The pin for this job ties the rod eye of a hydraulic balancer to the crank lugs on a robot's link arm.

Datum: the outer lug's machined face, depth inward.
- Outer lug: 0 to 26 mm. Inner lug: 92 to 118 mm.
- One 40 mm bore runs through the outer lug and ends blind at 112 mm.
- The outer face is flat over 80 mm, with six M8 threads, 16 deep, on a 60 mm circle.
- The eye's roller bearing, 40 mm bore and 38 wide, sits midway between the lugs, with spacers to either side.

The balancer pulls with up to 71 kN, always across the pin. The eye swings to and fro as the link moves, over two shifts. The pin must neither turn nor creep out, and it must come out from the outer side for service. One per robot, 400 robots a year.

A blind bore and service from one side call for a pin with its own flange. The flange stops it turning and holds it in. But it lies flat on the lug, and plain holes alone would give the fitter nothing to pull on. So the flange also has two M8 threads right through, opposite each other on the 60 circle and midway between screw holes, and two screws in them jack it off the lug.

The shank is 39.97 mm across and 110 long. It ends 2 mm short of the bore's floor and fills 18 mm of the inner lug.

Bending settles the steel. With 88 mm between the middles of the two supports and the load spread over 38 mm, the moment is 71 × 88/4 − 71 × 38/8 = 1.2 kNm. On a 40 mm section that is about 195 MPa, under a third of the yield of quenched and tempered 42CrMo4.

The flange is 76 mm across and 7 thick, with six 9 mm holes and the two M8 threads on the 60 circle. It carries no part of the pull.

Pin and flange are turned in one piece, the holes are drilled in a jig, two of them are tapped, and the shank is ground for the bearing's ring.

CAD program (CadQuery, mm):

```python
"""Crank pin. z = 0 is the outer lug's face and z points outward, so the shank lies at negative z."""

import cadquery as cq

PLAY = 0.06
CLEAR = {3: 3.4, 4: 4.5, 5: 5.5, 6: 6.6, 8: 9, 10: 11, 12: 13.5, 16: 17.5, 20: 22, 24: 26}
CRANK_D = 40
EYE_WIDE = 62
LUG_THICK = 26
LEAD_IN = 0.8

CLEVIS = EYE_WIDE / 2 + 2 + LUG_THICK  # half width over both lugs

shank = (
    cq.Workplane("XY")
    .circle((CRANK_D - PLAY / 2) / 2)
    .extrude(8 - 2 * CLEVIS)
    .faces("<Z")
    .edges()
    .chamfer(LEAD_IN)
)
flange = cq.Workplane("XY").circle(76 / 2).extrude(7).faces(">Z").edges().chamfer(LEAD_IN)

pin = shank.union(flange)

# Screws
pin = pin.faces(">Z").workplane(origin=(0, 0, 7)).polarArray(60 / 2, 0, 360, 6).hole(CLEAR[8], 8)

# Jack screws
# midway between screw holes; screws in these push the flange off the lug
pin = pin.faces(">Z").workplane(origin=(0, 0, 7)).polarArray(60 / 2, 30, 360, 2).hole(8, 10)

result = pin
```
